Three heat sinks at mains potential stand in line in a rectifier, each 58 mm long and 34 mm wide, at 62 mm pitch, with their flat tops level. Along one side, 5.3 mm from the fins' edges, hangs a row of transformer cores that belongs to the 48 V output; measured from the sinks' tops, the cores reach from 0.2 mm above to 16.2 mm below, and they run past both ends of the row. Safety rules ask for 6 mm of air between the two, or reinforced solid insulation; capacitors hang 3 mm above the tops, cooling air runs lengthwise through the fins, the sinks reach about 95 °C, and 10,000 sets are built a year.

With 5.3 mm of air where 6 mm is asked, something solid has to stand in the gap. A polyester film 0.5 mm thick takes little of it, and 0.4 mm is the least thickness that IEC 62368-1 accepts for a single layer of reinforced insulation. It also stands the sinks' 95 °C. A film of 0.4 mm would have nothing in hand: at 5% under its nominal thickness it is 0.38 mm, 0.02 mm too thin, and the fold thins it a little more. At 0.5 mm the same 5% leaves 0.475 mm, so the fold has 0.075 mm to spare.

The film is die-cut flat and folded once into an angle. One leg, 20 mm wide, lies on the sinks' tops and is glued there, which leaves 2.5 mm under the capacitors. The other hangs 32 mm down beside the fins, so it ends almost 16 mm below the cores.

The row of sinks is 182 mm long and the film 196 mm, so it runs 7 mm past each end. Any path round an edge is then longer than the 6 mm. The fins' ends and their far side stay open to the air.

The part in OpenSCAD (millimetres):

```openscad
// Boost barrier. It lies on the three live boost sinks, and parts them from the transformers' cores, which belong to the output side.

$fn = 96;

LINER_T = 0.5;  // reinforced insulation needs 0.4, in the thinnest film and at the fold too
SINK_W = 34;

// boost barrier
length = 196;
top = 20;
skirt = 32;

function arc(centre, r, from, to) =
    let (steps = $fn / 4)
    [for (i = [0 : steps])
        let (a = from + (to - from) * i / steps)
        centre + r * [cos(a), sin(a)]];

// The section of a sheet whose middle runs from start to the corner and down to the end, bent at an inside radius of one thickness.
module folded(start, corner, end, t) {
    bend = corner - 1.5 * t * [1, 1];
    polygon(concat(
        [start + [0, t / 2]],
        arc(bend, 2 * t, 90, 0),
        [end + [t / 2, 0], end - [t / 2, 0]],
        arc(bend, t, 0, 90),
        [start - [0, t / 2]]
    ));
}

module barrier(length, top, skirt) {
    skin = LINER_T / 2;
    side = SINK_W / 2 + 1.5 * LINER_T;
    rotate([90, 0, 90])
        linear_extrude(height = length, center = true)
            folded([SINK_W / 2 - top, skin], [side, skin], [side, -skirt], LINER_T);
}

barrier(length, top, skirt);
```
